A code camera looks at the floor through a window in the middle of a robot's chassis. Hold it there. Take the window's centre as origin, heights from the floor, in mm. The camera's base must lie at 104; its lens ring, 30 across, hangs 4 below that. The camera weighs 130 g, its body is 44 square, and two ears take M4 screws at 28 left and right. It sees a field of 120 across by 75 lengthwise on the floor, and nothing may stand in it. The chassis offers two M5 threads in pads 36 high, 24 left and right and 48 ahead. The wheel motors end 40 to each side and move slightly with the suspension. Screws are only reached from above. One per robot, 500 a year.

The feet are ahead of the window and the camera is above it, so the bracket becomes a Z: foot, upright, shelf. One strip of 2 mm galvanised sheet, laser cut and bent twice, gives all three, and needs no paint.

The width of 72 leaves 4 mm to each wheel motor. The upright stands 34 ahead of the centre. At pad height the camera's view is only 37.5 × 64/100 = 24 mm wide to that side, so the upright stays 10 clear of it. The shelf's top lies 68 above the pads, at the 104 asked for, and has a 32 mm hole for the lens ring.

The sheet is too thin for a good M4 thread, and a loose nut under the shelf can't be reached. So two 5.4 holes take clinch nuts, pressed in from below. The foot's two 5.5 holes lie ahead of the upright, open to a key from above.

The model, in CadQuery:

```python
"""Camera bracket."""

import cadquery as cq

CLEAR = {3: 3.4, 4: 4.5, 5: 5.5, 6: 6.6, 8: 9, 10: 11}
SHEET_T = 2
SHEET_R = 2
PAD_Z = 36
FLOOR_CAMERA_Z, FLOOR_LENS, CAMERA_BRACKET, CAMERA_BRACKET_FEET = 104, (30, 4), (72, -34, 24), (48, -48)  # the lens is 100 above the floor
UNITS = {
    "Floor camera": ((44, 44, 26), (0, 0, FLOOR_CAMERA_Z), 0),
}
EAR_OUT = 6
CAMERA_FOOT_POINTS = [(side * CAMERA_BRACKET_FEET[0] / 2, CAMERA_BRACKET_FEET[1]) for side in (-1, 1)]
CLINCH_D = 5.4


def make_camera_bracket():
    """A Z that holds the floor camera over the chassis window, between the wheel motors. The front is toward -y, and z = 0 lies on the pads, 36 above the floor."""
    (width, upright, end), shelf = CAMERA_BRACKET, FLOOR_CAMERA_Z - PAD_Z
    front = CAMERA_BRACKET_FEET[1] - 8
    ear = UNITS["Floor camera"][0][0] / 2 + EAR_OUT
    section = [
        (front, 0),
        (upright, 0),
        (upright, shelf - SHEET_T),
        (end, shelf - SHEET_T),
        (end, shelf),
        (upright - SHEET_T, shelf),
        (upright - SHEET_T, SHEET_T),
        (front, SHEET_T),
    ]
    bracket = cq.Workplane("YZ").polyline(section).close().extrude(width / 2, both=True)
    for y, z, r in (
        (upright - SHEET_T, SHEET_T, SHEET_R),
        (upright, shelf - SHEET_T, SHEET_R),
        (upright, 0, SHEET_R + SHEET_T),
        (upright - SHEET_T, shelf, SHEET_R + SHEET_T),
    ):
        bracket = bracket.edges("|X").edges(cq.selectors.NearestToPointSelector((0, y, z))).fillet(r)
    return (
        bracket
        .copyWorkplane(cq.Workplane("XY", origin=(0, 0, SHEET_T)))
        .pushPoints(CAMERA_FOOT_POINTS)
        .hole(CLEAR[5], SHEET_T)
        .copyWorkplane(cq.Workplane("XY", origin=(0, 0, shelf)))
        .pushPoints([(0, 0)])
        .hole(FLOOR_LENS[0] + 2, SHEET_T)
        .pushPoints([(-ear, 0), (ear, 0)])
        .hole(CLINCH_D, SHEET_T)
    )


result = make_camera_bracket()
```
